On the side of a welding cart, a Ø40 mm bundle of leads hangs in four turns, two side by side and two on top of them, over an arched steel saddle. This part stops the turns from sliding off the saddle's outer end. From the middle of the saddle's top as datum, the arch is 205 mm wide outside, its legs reach 78 mm down, its shoulders have a 33 mm outer radius, and its strip is 3 mm thick. That end lies 402 mm from the cart's middle, and nothing may pass 420 mm. Expect 100 N sideways when the cart turns sharply. Yearly need: 300.

The turns press outward against whatever closes the saddle's end, so a flat arched plate across that end is enough. It is laser cut from 3 mm S235, to be welded to the steel strip, and ends 405 mm from the cart's middle.

It stands 70 mm above the saddle and as far out at both sides. The turns on top have their centre 20 + 40 = 60 mm above the saddle, so the plate reaches 10 mm above it. A lip of 28 mm, though more than half of the 40 mm bundle, would hold only the lower turns: the centre of those on top would lie 32 mm over its edge, and they could slide off. Outside the plate is 345 mm wide with 103 mm corner radii at the top. The radii follow the saddle's shoulders and give the leads no sharp corner there. The two lower outer corners, beside the hanging leads, are rounded to 10 mm, and all edges are deburred before the plate is welded on.

The inner edge lies 2 mm inside the strip, leaving a step for a fillet weld. If 100 N acts at the top edge over 100 mm of width, the root sees 100 × 70 / 150 = 47 MPa, well below the 235 MPa at which S235 yields. The inner weld alone, with a throat of 1.4 mm, would see 7000 / 33 = 210 MPa, so the strip gets a fillet weld of the same throat along its outside too. The two lie 4 mm apart, and each takes 7000 / 4 = 1750 N on 100 × 1.4 mm, or 13 MPa.

CAD program (build123d, mm):

```python
"""Hook lip. X runs along the cart and Y is the height above the floor: the middle of the saddle's top is at (0, 700). z = 0 is the saddle's outer end, and +Z points away from the cart."""

from build123d import *

HOOK_W = 205
HOOK_TOP = 700
HOOK_LOW = 622
HOOK_T = 3
HOOK_R = 30
HOOK_LIP = 70
HOOK_FOOT_R = 10  # the lower outer corners, beside the hanging leads


def broken(points):
    """The corners of a profile; a third number chamfers that corner."""
    out = []
    for before, p, after in zip([points[-1], *points], points, [*points[1:], points[0]]):
        here = Vector(p[0], p[1])
        ends = [here + (Vector(q[0], q[1]) - here).normalized() * p[2] for q in (before, after)] if len(p) > 2 else [here]
        out += [(v.X, v.Y) for v in ends]
    return out


def outline(points, plane=Plane.XY, radius=0):
    with BuildSketch() as sketch:
        add(Face(Wire.make_polygon(broken(points))))
        if radius:
            fillet(sketch.vertices(), radius)
    face = sketch.sketch.face()
    return plane * (face if face.normal_at().Z > 0 else -face)


def arch(more, low=HOOK_LOW):
    """The hook's section in the cart's side view, grown outward."""
    w = HOOK_W / 2 + more
    with BuildSketch() as plan:
        add(outline([(-w, low), (w, low), (w, HOOK_TOP + more), (-w, HOOK_TOP + more)]))
        fillet(plan.vertices().group_by(Axis.Y)[-1], HOOK_R + HOOK_T + more)
    return plan.sketch


with BuildPart() as part:
    extrude(arch(HOOK_LIP), HOOK_T)
    fillet(part.edges().filter_by(Axis.Z).group_by(Axis.Y)[0], HOOK_FOOT_R)
    extrude(arch(-HOOK_T - 2), HOOK_T, mode=Mode.SUBTRACT)

result = part.part
```
